Cables of 9, 5 and 4 mm run along the upper edge of a moving lift arm and need a cover on the outside and on top. Measure along the arm from its lower pivot, up from its centre line, and inward from its outer face.

- The arm is 34 high and 15 thick. M3 threads in its outer face lie at 49, 153, 257 and 361 along, 11 up.
- An angle already closes the floor and the inner side from 56 to 344 along; its inner wall ends 15 inward.
- A pivot cap of 30 mm sits at 205 along, 0 up.
- Cable clips share the end screws. They need free space above the arm's edge up to 56 and from 344 on.
- When the lift folds, another arm comes down to 41 above the centre line.
- The only load is the cables' own push. Technicians must be able to take it off.
- 150 a year.

With the floor and inner side there already, two walls are missing, and one bend in a sheet gives both. I use 1.5 mm 5052 aluminium, laser cut, bent and anodised: light on a moving arm, and stiff enough against cables.

The outer wall starts 4 mm above the centre line, so that it lies flat on the arm round the screws. The roof's top is at 34.5. That leaves nearly 7 mm to the arm above when the lift is folded, and 16 mm inside above the arm's edge, less the angle's floor, for the 9 mm cable with the 5 mm one over it.

A 34 mm arc clears the pivot cap by 2 mm all round. The sheet runs from 34 to 366 along, but its upper half is cut away for 22 mm at each end, where the clips grip the cables. The lower half goes on as a tab under the shared screws, so four screws hold cover and clips.

CAD program (CadQuery, mm):

```python
"""Cable cover. Outer wall and roof of the duct on the right lower link; in the link's coordinates, with z = 0 on its outer face."""

import cadquery as cq

CLEAR = {3: 3.4, 4: 4.5, 5: 5.5, 6: 6.6}  # ISO 273 medium

LINK_L, LINK_W, LINK_T = 410, 34, 15
CAP_D = 30
DUCT_SHEET, DUCT_SPAN, DUCT_SIDE, DUCT_NOTCH = 1.5, (34, 366), (4, 34.5), 22
DUCT_SCREWS = [(LINK_L / 2 + k * 104, 11) for k in (-1.5, -0.5, 0.5, 1.5)]
DUCT_ROOF = DUCT_SIDE[1] - DUCT_SHEET  # inner face of the roof

# The bent sheet, with an inside radius equal to its thickness
cover = (
    cq.Workplane("YZ", origin=(DUCT_SPAN[0], 0, 0))
    .moveTo(DUCT_SIDE[0], -DUCT_SHEET)
    .lineTo(DUCT_ROOF - DUCT_SHEET, -DUCT_SHEET)
    .tangentArcPoint((DUCT_SIDE[1], DUCT_SHEET), relative=False)
    .lineTo(DUCT_SIDE[1], LINK_T)
    .lineTo(DUCT_ROOF, LINK_T)
    .lineTo(DUCT_ROOF, DUCT_SHEET)
    .tangentArcPoint((DUCT_ROOF - DUCT_SHEET, 0), relative=False)
    .lineTo(DUCT_SIDE[0], 0)
    .close()
    .extrude(DUCT_SPAN[1] - DUCT_SPAN[0])
)

# room for the cable clamps
notches = (
    cq.Workplane("XY")
    .pushPoints([(u, LINK_W / 2) for u in DUCT_SPAN])
    .box(2 * DUCT_NOTCH, LINK_W, 2 * LINK_W, centered=(True, False, True))
)
cap = cq.Workplane("XY").center(LINK_L / 2, 0).circle((CAP_D + 4) / 2).extrude(-DUCT_SHEET)
screws = cq.Workplane("XY").pushPoints(DUCT_SCREWS).circle(CLEAR[3] / 2).extrude(-DUCT_SHEET)

result = cover.cut(notches).cut(cap).cut(screws)
```
